The large gear of a robot's wheel drive: it takes the motor's worm and passes the torque on through rubber. Z is its axis, zero at the worm's centre line; sizes in mm.

- Worm: steel, one right-hand thread, module 0.7, 8.2 pitch diameter, thread only 0.75 thick at the pitch line, axis 31.15 away. Ratio 77 to 1.
- It turns on a fixed plastic boss 19 across, Z -5.6 to 5.3, narrowing by 0.6° toward -Z.
- Chamber: 59 across, floor at Z 5.3.
- Driven side: a steel plate at Z -7.4 with three dogs at 120°, 2.5 thick, radius 13.5 to 21.5, reaching up to Z 1.5. Rubber blocks surround the dogs.

Torque is 2.9 N m in runs of 8 s at 60 rpm, and 9.8 N m when the wheel jams. Greased, 0 to 40 °C around the drive. We need 40,000 a year.

Acetal runs well on greased steel and on the plastic boss. The blank is moulded with its pockets, and the 77 helical teeth are then hobbed true to the bore.

The jam decides the teeth. 9.8 N m at 27.05 mm radius is 362 N, shared by two teeth. The thin steel thread leaves room for teeth 1.35 mm thick at the pitch line and 1.84 mm at the root. Over 6 mm of loaded length, 1.2 mm above the root, that gives 64 MPa, about the yield of cold acetal. Occasional jams are bearable; repeated ones on a warm gear are not.

Three pockets for the rubber lie between a hub and the rim, parted by three ribs 2.4 mm thick. Each rib takes about 190 N in a jam. A 2 mm web closes the pockets on one side and ties rim to hub.

The 19.2 mm bore narrows with the boss, so the play stays at 0.1 mm all along.

The part in CadQuery (millimetres):

```python
"""Worm wheel."""

import math
import cadquery as cq

CORE_DRAFT = 0.6
MODULE = 0.7
TEETH = 77
WORM_D = 8.2
PRESSURE_ANGLE = 20
BACKLASH = 0.1
TOOTH_GAIN = 0.35
LEAD_ANGLE = math.degrees(math.asin(MODULE / WORM_D))
LEAD = math.pi * MODULE / math.cos(math.radians(LEAD_ANGLE))
GEAR_R = TEETH * LEAD / (2 * math.pi)
CHAMBER_Z = 5.3
BOSS_R = 9.5
GEAR_W, GEAR_WEB, GEAR_RIM_R, GEAR_SKIRT_R, GEAR_HUB_R, GEAR_RIB = 9, 2, 24.2, 26, 11.6, 2.4
DAMPERS = 3
PLATE_T = 2.5
PLATE_Z = -9.9
GEAR_LOW, GEAR_HIGH, GEAR_BORE_R = PLATE_Z + PLATE_T + 0.25, CHAMBER_Z - 0.2, BOSS_R + 0.1


def polar(r, degrees):
    return r * math.cos(math.radians(degrees)), r * math.sin(math.radians(degrees))


def lean(height, degrees):
    return abs(height) * math.tan(math.radians(degrees))


def turned(points):
    """The body of revolution about Z of a half section (radius, z)."""
    return cq.Workplane("XZ").polyline(points).close().revolve(360, (0, 0, 0), (0, 1, 0))


def toothed(tooth, count, start, z):
    """A wire of like teeth round Z. tooth: its lines and arcs, each as two or three points (radius, degrees)."""
    draw = {2: cq.Edge.makeLine, 3: cq.Edge.makeThreePointArc}
    return cq.Wire.assembleEdges(
        [
            draw[len(edge)](*[cq.Vector(*polar(r, start + k * 360 / count + a), z) for r, a in edge])
            for k in range(count)
            for edge in tooth
        ]
    )


def gap_angle(z):
    """Where the worm wheel's first gap lies at height z; it starts on +X at the lower face."""
    return math.degrees((z + GEAR_W / 2) * math.tan(math.radians(LEAD_ANGLE)) / GEAR_R)


def gear_outline(z):
    """The worm wheel's section at height z."""
    pressure = math.atan(math.tan(math.radians(PRESSURE_ANGLE)) / math.cos(math.radians(LEAD_ANGLE)))
    base = GEAR_R * math.cos(pressure)
    radii = (GEAR_R - 1.25 * MODULE, GEAR_R, GEAR_R + MODULE)
    involute = lambda angle: math.tan(angle) - angle
    half = [
        math.degrees((LEAD / 2 + TOOTH_GAIN - BACKLASH) / (2 * GEAR_R) + involute(pressure) - involute(math.acos(base / r)))
        for r in radii
    ]
    rising, falling = ([(r, 180 / TEETH + way * h) for r, h in zip(radii, half)] for way in (-1, 1))
    tooth = [rising, [rising[-1], falling[-1]], falling[::-1], [falling[0], (radii[0], 540 / TEETH - half[0])]]
    return toothed(tooth, TEETH, gap_angle(z), z)


def damper_pocket(corner):
    """The room between hub, rim and two ribs of the worm wheel, about +X."""
    hub_angle, rim_angle = (
        180 / DAMPERS - math.degrees(math.asin(GEAR_RIB / 2 / r)) for r in (GEAR_HUB_R, GEAR_RIM_R)
    )
    sector = (
        cq.Sketch()
        .segment(polar(GEAR_HUB_R, -hub_angle), polar(GEAR_RIM_R, -rim_angle))
        .arc(polar(GEAR_RIM_R, -rim_angle), (GEAR_RIM_R, 0), polar(GEAR_RIM_R, rim_angle))
        .segment(polar(GEAR_RIM_R, rim_angle), polar(GEAR_HUB_R, hub_angle))
        .arc(polar(GEAR_HUB_R, hub_angle), (GEAR_HUB_R, 0), polar(GEAR_HUB_R, -hub_angle))
        .assemble()
        .vertices()
        .fillet(corner)
    )
    return (
        cq.Workplane("XY", origin=(0, 0, PLATE_Z + PLATE_T))
        .placeSketch(sector)
        .extrude(GEAR_W / 2 - GEAR_WEB - PLATE_Z - PLATE_T, taper=CORE_DRAFT)
        .faces(">Z")
        .edges()
        .fillet(0.6)
    )


low, high, bore = GEAR_LOW, GEAR_HIGH, GEAR_BORE_R
wheel = (
    cq.Workplane(obj=cq.Solid.makeLoft([gear_outline(-GEAR_W / 2), gear_outline(GEAR_W / 2)], True))
    .union(turned([(0, low), (GEAR_SKIRT_R - 0.1, low), (GEAR_SKIRT_R, -GEAR_W / 2), (GEAR_HUB_R + 0.5, GEAR_W / 2), (GEAR_HUB_R, high), (0, high)]))
    .cut(turned([(0, low), (bore - lean(high - low, CORE_DRAFT), low), (bore, high - 0.4), (bore + 0.4, high), (0, high)]))
)
pocket = damper_pocket(1)
for k in range(DAMPERS):
    wheel = wheel.cut(pocket.rotate((0, 0, 0), (0, 0, 1), k * 360 / DAMPERS))

result = wheel
```
